A contrabass clarinet jumps to its upper register when a small vent in the neck opens. The same vent helps to sound one throat note, which fixes its passage: 3 mm bore, 10 mm long.

- The neck tube is 36 mm outside and 34 mm inside, and may be drilled up to 10 mm.
- A flat pad, 12 mm across, closes the vent. Its face lies 21 mm from the tube's axis, square to the radius.
- The closed vent must be airtight, and so must its joint with the tube.
- Moist breath condenses inside the tube.
- Make 20 a year.

From the pad's face to the inside of the tube is only 4 mm, so a 10 mm passage has to reach 6 mm into the bore. The vent becomes a stepped pip, turned in one piece from nickel silver, soldered in and silver-plated.

The outer part is 7.9 mm across, with a 0.05 mm solder gap in an 8 mm hole. It gives the pad a flat seat 2.45 mm wide all round. It runs down 4.5 mm rather than 4, because the tube's inside curves away by nearly 0.5 mm at that radius; this way the solder has the full wall all round.

Inside the bore the pip narrows to 5 mm, a 1 mm wall, so it blocks little of the air.

CAD program (CadQuery, mm):

```python
"""Chimney 3. z = 0 is the pad's seat and +z points out of the tube, whose axis crosses at z = -21."""

import cadquery as cq

SEAT = 21
CHIMNEY = {3: 8, 4: 8, 8: 12, 10: 12, 16: 22}  # diameter of the hole in the tube, by bore; the pip is smaller by GAP all round
PIP_D, PIP_L = 5, 10  # the upper register vent reaches into the bore, which tunes the throat B flat
TUBE_R = 18
TUBE_WALL = 1
GAP = 0.05

bore = 3

r, wall = CHIMNEY[bore] / 2 - GAP, TUBE_R - TUBE_WALL - SEAT - 0.5

result = (
    cq.Workplane("XZ")
    .polyline([
        (bore / 2, 0),
        (r, 0),
        (r, wall),
        (PIP_D / 2, wall),
        (PIP_D / 2, -PIP_L),
        (bore / 2, -PIP_L),
    ])
    .close()
    .revolve(360, (0, 0, 0), (0, 1, 0))
)
```
